This is one half of a side beam that guides a travelling bridge. The whole beam is 7350 mm long, including a 12.7 mm plate on each end. Our saw takes 6 m, so it is made as two equal lengths.

Datum is the beam's outer vertical face. It carries two guide rails, 220 mm apart, each on a seat 40 mm wide. Legs support the beam from below every 2250 mm. There is 104 mm of room behind the face and 360 mm of height. The bridge's end weighs 5 kN and acts 310 mm outside the face, anywhere along the beam. 48 pieces a year.

The load hangs well outside the beam, so twist matters as much as bending, and a closed tube is the natural section. I choose S235, 100 x 300 x 8.

The two seats need 220 + 40 = 260 mm of flat face. A 300 mm side with 16 mm corner radii offers 268. The 100 mm width fits the room behind.

Midway between legs, 5 kN bends the tube 0.09 mm. It also twists it: 1.8 kN m turns it about 0.0004 rad, which lowers the load another 0.15 mm.

Each half is (7350 - 25.4) / 2 = 3662 mm, sawn square for a butt weld. The piece has no holes. Everything else is welded on, and it is painted after welding.

The part in CadQuery (millimetres):

```python
"""Beam core, along x and centred on the origin. The beam's outer face, the datum, is at y = 50."""

import cadquery as cq

T13 = 12.7
BEAM_LENGTH = 7350
CORE = (100, 300, 8, 16)
CORE_HALF = BEAM_LENGTH / 2 - T13  # two halves, butt welded: the saw takes 6000


def box_section(plane, tube, length):
    width, height, wall, radius = tube
    outer = cq.Workplane(plane).rect(width, height).extrude(length / 2, both=True).edges("|X").fillet(radius)
    inner = (
        cq.Workplane(plane)
        .rect(width - 2 * wall, height - 2 * wall)
        .extrude(length / 2, both=True)
        .edges("|X")
        .fillet(radius - wall)
    )
    return outer.cut(inner)


result = box_section("YZ", CORE, CORE_HALF)
```
